On each end cap of a slide's carriage lies a rubber wiper, 1 mm thick, that has to be held flat and protected from chips. This part does that. Each carriage has four, two on either side, so 4,000 are needed a year.

From the slide's centreline and base:
- Two M2.5 screws at (17, 23.5) and (15, 18) pull it onto plastic sleeves 4.5 mm across, which stop it 0.85 mm above the cap.
- The wiper covers 11.5 to 22.1 across and 8 to 33 in height. Its rubbing lobe beyond that must stay free to bend.
- Channel wall at 22.4, passing at 500 mm/s; no contact allowed.
- Grease nipple at (10.4, 30.5), served by a gun with a 5 mm mouth.
- Bed screws reach height 7.5.
- At full overtravel the plate dips into a pocket, 11 to 22.7 across and 7.3 to 33.7 high.

A flat sheet part is enough, laser-cut from 1 mm DC01. Tumbling takes off the burrs that would cut the rubber, and blackening suits the greased interior. It has no right or left: turned over, it fits the other side.

The plate covers the wiper from 11.5 to 21.5 mm across. There it ends 0.9 mm short of the channel wall, so steel never touches the ground track, and the lobe can bend beyond the edge. In height it runs from 8 to 33 mm, clear of the bed screws and inside the pocket.

Holes of 2.9 mm let the M2.5 screws through but rest on the 4.5 mm sleeves, which carry the clamping force. The upper inner corner is cut by 5.5 mm for the grease gun. The outline's corners are rounded by 1.5 mm.

The part in FreeCAD (millimetres):

```python
"""Seal plate."""

import math

import FreeCAD as App
import Part
from FreeCAD import Vector

CLEAR = {2.5: 2.9, 3: 3.4, 5: 5.5}  # clearance holes
BLOCK_W = 43
BLOCK_Z0 = 8
BLOCK_Z1 = 33
FLANK_X = BLOCK_W / 2
CAP_SCREWS = [(17, 23.5), (15, 18)]
PLATE_T = 1
PLATE_R = 1.5
PLATE_X0 = 11.5
PLATE_CUT = 5.5


def rounded_polygon(points, radius):
    """Closed wire through the points, with every corner rounded."""
    arcs = []
    for i, p in enumerate(points):
        a = (points[i - 1] - p).normalize()
        b = (points[(i + 1) % len(points)] - p).normalize()
        half = a.getAngle(b) / 2
        setback = radius / math.tan(half)
        middle = p + (a + b).normalize() * (radius / math.sin(half) - radius)
        arcs.append((p + a * setback, middle, p + b * setback))
    edges = []
    for i, (start, middle, end) in enumerate(arcs):
        edges.append(Part.Arc(start, middle, end).toShape())
        edges.append(Part.LineSegment(end, arcs[(i + 1) % len(arcs)][0]).toShape())
    return Part.Wire(edges)


def seal_face(outer, hole):
    """Outline and holes that a cap's wiper and plate share, in the slide's x and z; the cut corner lets a grease gun reach the nipple."""
    outline = rounded_polygon([
        Vector(PLATE_X0, BLOCK_Z0, 0),
        Vector(outer, BLOCK_Z0, 0),
        Vector(outer, BLOCK_Z1, 0),
        Vector(PLATE_X0 + PLATE_CUT, BLOCK_Z1, 0),
        Vector(PLATE_X0, BLOCK_Z1 - PLATE_CUT, 0),
    ], PLATE_R)
    holes = [Part.Face(Part.Wire(Part.makeCircle(hole / 2, Vector(x, y, 0)))) for x, y in CAP_SCREWS]
    return Part.Face(outline).cut(holes).Faces[0]


plate = seal_face(FLANK_X, CLEAR[2.5]).extrude(Vector(0, 0, PLATE_T))

result = plate
Part.show(result)
```
